Six round air holes in the side of a drone's battery lid must breathe in rain. This part shelters them.

Measure from the part's lower edge, on the lid's wall:
- The holes are 30 mm across, in a row at 44 mm pitch, with centres 25 mm up.
- The wall is flat for 80 mm above the lower edge, then curves away. It leans back by 3 degrees.
- The lid's level brim stands out 20 mm from the wall, 13 mm below the part's lower edge.
- It is fixed to the wall without any more holes.
- It must not throttle the holes, whose area is 4,240 mm² together.
- Rain falls from above and is blown down by the rotors.
- It may stand out by up to 25 mm.
- Only 40 a year.

Rain comes from above, so the hood is a wedge that is closed at the top and sides and open along its lower edge. It stands out 20 mm at the foot and slopes to 2 mm at the top, 80 mm up, where the flat wall ends.

The row of holes is 250 mm long. The hood is 284 mm wide, with a solid rim of 6 mm at each end that gives the adhesive a face on the wall. Between the rims the mouth is 272 x 18 mm, or 4,900 mm², more than the holes themselves. The air reaches it over the brim. As the wall leans back, the hood's lip is 14 mm above the brim, so the gap is 284 x 14 mm in front and 20 x 13.5 mm at each end: 4,500 mm² together, still more than the holes.

Along the top the rim is 6 mm wide too, so the hollow ends 74 mm up, still far above the holes, whose tops are at 40 mm. If the hollow ran up to 79 mm, the hood would touch the wall there over a width of only 1 mm. That is too narrow to keep out water that runs down the wall, which would go on into the holes. The adhesive is laid on both ends and the top in one unbroken line, and what squeezes out along the top is smoothed into the corner between hood and wall.

The sloping wall is about 2 mm thick, enough for a part that carries only wind. At 40 a year a mould wouldn't pay, so it is printed in PA12, with its outer edges rounded by 1.5 mm, and painted.

The part in build123d (millimetres):

```python
"""Vent hood. Sloping rain hood over the battery vents, open along its lower edge.

The origin is the middle of the lower edge, on the wall: y runs up the wall, and z out from it.
"""

from build123d import *

SKIN = 2
HOOD_W = 284
HOOD_H = 80
HOOD_OUT = 20
CUT = Mode.SUBTRACT

rim = 6  # glued to the wall at both ends and along the top, without a gap
with BuildPart() as hood:
    with BuildSketch(Plane.YZ):
        Polygon((0, 0), (HOOD_H, 0), (HOOD_H, SKIN), (0, HOOD_OUT), align=None)
    extrude(amount=HOOD_W / 2, both=True)
    fillet(hood.faces().sort_by(Axis.Z)[-1].edges().sort_by(Axis.Y)[1:], 1.5)
    with BuildSketch(Plane.YZ):
        Polygon((0, 0), (HOOD_H - rim, 0), (HOOD_H - rim, rim * (HOOD_OUT - SKIN) / HOOD_H), (0, HOOD_OUT - SKIN), align=None)
    extrude(amount=HOOD_W / 2 - rim, both=True, mode=CUT)

result = hood.part
```
